- Job: a wheel for a wooden push car, used for all four road positions and for a spare that a finger can spin. 25,000 a year.
- It turns on a fixed maple shank 8.9 mm across. Measured from the body's flat face, 15.5 mm of shank is free, and then comes the flat inner face of a retaining head, 15.5 mm across.
- Side play wanted: 1 to 2 mm.
- The shank's axis is 9 mm above the car's underside, which must clear the floor by 5 mm.
- A loose wheel must not fit a cylinder 31.7 mm across. Mass at most 8 g.
- Loads: 100 N down through the shank when a child leans on one corner of the car; 90 N pulling the wheel off against the head.
- Indoors at 30 to 70% humidity. It must not seize when damp.

The cylinder asks for more than 31.7 mm, and a 40 mm wheel would weigh about 10 g, so the diameter is 33 mm. That gives 7.1 mm under the car with the play taken up, and about 6.5 g in maple. At 32 mm the margin on the cylinder would be only 0.3 mm, and dry air can use that up: maple turned at 9% moisture settles near 6% at 30% humidity and shrinks about 1% across the grain, 0.34 mm on such a wheel. Once loose, it could then fit the cylinder. The 33 mm wheel is still about 32.6 mm when dry, 0.9 mm over the cylinder. Dried wheels still need checking.

Width is 14 mm, which leaves 1.5 mm of side play. The 9.7 mm bore has 0.8 mm of play on the shank; damp swells the shank by little more than 0.1 mm.

At this volume the wheel comes off an automatic lathe, drilled, formed and parted off in one chucking so that the tread runs true to the bore. Both rims are rounded 6.5 mm, leaving flat sides 20 mm across, wider than the retaining head that bears on them. It is then tumbled and dipped in a thin red varnish stain.

The model, in FreeCAD:

```python
"""Wheel."""

import FreeCAD as App
import Part
from FreeCAD import Vector

RUNNING_HOLE = 9.7  # the wheel's bore
WHEEL_D = 33  # stays over the 31.7 mm cylinder when the maple dries
WHEEL_W = 14
TREAD_R = 6.5

wheel = Part.makeCylinder(WHEEL_D / 2, WHEEL_W)
rims = [e for e in wheel.Edges if isinstance(e.Curve, Part.Circle)]
wheel = wheel.makeFillet(TREAD_R, rims)
wheel = wheel.cut(Part.makeCylinder(RUNNING_HOLE / 2, WHEEL_W))

result = wheel
Part.show(result)
```
